Design the cover over a belt drive and cable chain that ride in a trough on a measuring machine's moving bridge. Datum: x from the end of the neighbouring motor cover, y from the trough's front face, z from its underside.

- The trough ends at x 975 and its rear face is at y 130.
- M4 threads: in the rear face at x 35, 335, 635 and 935, z 19; in the right end at y 5 and 125, z 19.
- A post with an M4 thread stands at x 70, y 6, its top at z 183.5.
- The motor cover's roof is at z 185 and should run on level.
- A front shield reaches up to z 149.5. An arm passes through a notch in it at z 130 to 138, with cables on top up to z 145. Well behind the shield, parts on the arm reach z 152.
- The carriage that bears the arm has a rear cover, which sweeps over the roof from x 98 to 792 and back to y 75. Its lower edge is at z 189.
- Close roof, rear and right end against dust and hands. It comes off for belt changes.
- The cover travels with the bridge, so keep it light.
- 200 a year.

One folded sheet closes all three sides. I use 1.5 mm aluminium 5052-H32: it folds at a 1.5 mm inside radius without cracking and weighs a third of steel, on a bridge that has to stop quickly.

The roof lies on the post, so its top is at z 185, level with the motor cover, with a 0.5 mm gap between them. Rear and end flanges drop to z 2, past the screws at z 19. At the front a lip comes down to z 150, just over the shield and clear of the arm and its cables. It also stiffens the long free edge, which rests only on the post and the right end.

The carriage's rear cover passes 4 mm above the roof. This cover can't be lifted beneath it, but its left end is open and its lip runs in front of the post, so it slides to the right. For a belt change the carriage goes to its left end, where its rear cover reaches no further than x 282; this cover is unscrewed, slid 300 mm to the right and lifted off.

All three bends go the same way. The corners stay open by a few millimetres, which saves welding and lets the brake reach each flange. Seven 4.5 mm holes take the M4 screws. Six are cut in the blank. The one over the post ends only 2.25 mm from the front bend, where two sheet thicknesses and the bend radius, 4.5 mm, are usual. Cut in the blank it would be pulled oval, so the blank only has its centre marked, and it is drilled and deburred after folding. Outline edges are broken by 0.3 mm, since hands lift this cover off.

The model, in build123d:

```python
"""Beam cover. Roof, back and right end of the X drive's housing. The brief's datum lies at (245, 645, 1395) here."""

import math
from typing import NamedTuple
from build123d import *

X, Y, Z = Vector(1, 0, 0), Vector(0, 1, 0), Vector(0, 0, 1)
SHEET, BEND_R, SEAM = 1.5, 1.5, 0.5
SETBACK = SHEET + BEND_R
EDGE_BREAK, OPEN_GIRTH = 0.3, 160  # the outline is broken; rims shorter than 160 are not, as the holes lie under screw heads
WIDTH = 1220
BEAM = 90
BEAM_Z = 1440
HEAD_Z = BEAM_Z - BEAM / 2
HOUSING_Y = (645, 775)
HOUSING_TOP = 1580
HOUSING_X = 245
HOUSING_LIP_Z = 1545
SPAR_WALL = 10
SPAR_SCREW_Z = 1414
HOUSING_SCREW_XS = (280, 580, 880, 1180)
CLEARANCE = {3: 3.4, 4: 4.5, 5: 5.5, 6: 6.6, 8: 9}


def frame(at, z=Z, x=None):
    """A place with its own z, and x, along the given ways."""
    return Location(Plane(origin=at, z_dir=z, x_dir=x if x is not None else (X if abs(z.X) < 0.9 else Y)))


def rect(x0, x1, y0, y1, r=0):
    return [(x0, y0, r), (x1, y0, r), (x1, y1, r), (x0, y1, r)]


def outline(points):
    """A sketch through (u, v) or (u, v, corner radius)."""
    with BuildSketch() as sketch:
        with BuildLine():
            Polyline(*[p[:2] for p in points], close=True)
        make_face()
        for u, v, *radius in points:
            if any(radius):
                fillet(sketch.vertices().sort_by_distance((u, v, 0))[0], radius[0])
    face = sketch.sketch.face()
    return face if face.normal_at().Z > 0 else -face


def prism(plane, points, length, taper=0, mode=Mode.ADD):
    face = plane * outline(points)
    extrude(face if length > 0 else -face, abs(length), taper=taper, mode=mode)


def fold(plane, a, b, angle, r=BEND_R):
    """Bends the sheet on from the edge a to b, toward its left; gives the plane of the next flat."""
    start, end, up = plane.from_local_coords(a), plane.from_local_coords(b), plane.z_dir
    along = (end - start).normalized()
    centre = start + up * (SHEET + r if angle > 0 else -r)
    section = Face(Wire.make_polygon([start, end, end + up * SHEET, start + up * SHEET]))
    revolve(section, Axis(centre, along * math.copysign(1, angle)), abs(angle))
    hinge = Axis((0, 0, 0), along)
    return Plane(centre + (start - centre).rotate(hinge, angle), along, up.rotate(hinge, angle))


def flange(plane, a, b, angle, length, r=BEND_R):
    flat = fold(plane, a, b, angle, r)
    prism(flat, rect(0, math.dist(a, b), 0, length), SHEET)
    return flat


def break_edges(panel, size):
    """Chamfers a panel's outline and its large openings on both sides; the blank is brushed to this before it is bent."""
    if not size:
        return
    skins = panel.faces().filter_by(lambda face: 2 * face.area / face.outer_wire().length > SHEET)
    rims = [(edge, face) for face in skins for wire in face.wires() if wire.length > OPEN_GIRTH for edge in wire.edges()]
    cuts = [(edge, face) for edge, face in rims if edge.length > 2 * SETBACK and sum(edge.is_same(other) for other, _ in rims) == 1]
    wedge = outline([(size, 0), (0, size), (-size, 0), (0, -size)])
    add([sweep(Plane(edge @ 0, face.normal_at(edge @ 0), edge % 0) * wedge, edge, mode=Mode.PRIVATE) for edge, face in cuts], mode=Mode.SUBTRACT)


class Holes(NamedTuple):
    """A pattern of like holes, each entered at its point."""
    d: float
    depth: float
    into: Vector
    points: list
    blind: bool = False
    pitch: float = 0        # tapped
    reamed: bool = False
    seat: tuple = ()        # counterbore or spot face: diameter, depth
    sink: float = 0         # countersink's diameter

    @property
    def drill(self):
        return round(self.d - self.pitch, 2) if self.pitch else round(self.d - 0.2, 1) if self.reamed else self.d

    @property
    def drill_depth(self):
        return self.depth + (3 * self.pitch + self.reamed) * self.blind


def clear(size, depth, into, points, **more):
    return Holes(CLEARANCE[size], depth, into, points, **more)


def bore(table):
    """Cuts all hole patterns of a piece."""
    for h in table.values():
        r, core = h.d / 2, h.drill / 2
        if h.seat:
            profile = [(0, -7), (h.seat[0] / 2, -7), (h.seat[0] / 2, h.seat[1]), (r, h.seat[1])]
        else:
            profile = [(0, 0), (h.sink / 2, 0), (r, h.sink / 2 - r)] if h.sink else [(0, 0), (r, 0)]
        profile.append((r, h.depth))
        if h.drill_depth > h.depth:
            profile += [(core, h.depth), (core, h.drill_depth)]
        profile.append((0, h.drill_depth + h.blind * core * math.tan(math.radians(20))))
        cutter = Solid.revolve(Plane.XZ * outline(profile), 360, Axis.Z)
        with Locations(*[frame(p, h.into) for p in h.points]):
            add(cutter, mode=Mode.SUBTRACT)


SPAR_END_YS = (HOUSING_Y[0] + SPAR_WALL / 2, HOUSING_Y[1] - SPAR_WALL / 2)
COVER_POST_AT = (315, HOUSING_Y[0] + 6)
BEAM_COVER_HOLES = dict(
    post=clear(4, SHEET, -Z, [(*COVER_POST_AT, HOUSING_TOP)]),  # drilled after folding, as the bend is near; the others are cut in the blank
    back=clear(4, SHEET, -Y, [(x, HOUSING_Y[1] + SHEET, SPAR_SCREW_Z) for x in HOUSING_SCREW_XS]),
    end=clear(4, SHEET, -X, [(WIDTH + SHEET, y, SPAR_SCREW_Z) for y in SPAR_END_YS]))
edge_break = EDGE_BREAK

roof, x0, x1 = Plane.XY.offset(HOUSING_TOP - SHEET), HOUSING_X + SEAM, WIDTH - BEND_R
y0, y1, drop = HOUSING_Y[0] + BEND_R, HOUSING_Y[1] - BEND_R, HOUSING_TOP - HEAD_Z - 2 - SETBACK
with BuildPart() as piece:
    prism(roof, rect(x0, x1, y0, y1), SHEET)
    flange(roof, (x1 - 1, y0), (x0, y0), -90, HOUSING_TOP - HOUSING_LIP_Z - SETBACK)
    flange(roof, (x0, y1), (x1 - 1, y1), -90, drop)
    flange(roof, (x1, y1), (x1, y0), -90, drop)
    bore(BEAM_COVER_HOLES)
    break_edges(piece.part, edge_break)

result = piece.part
```
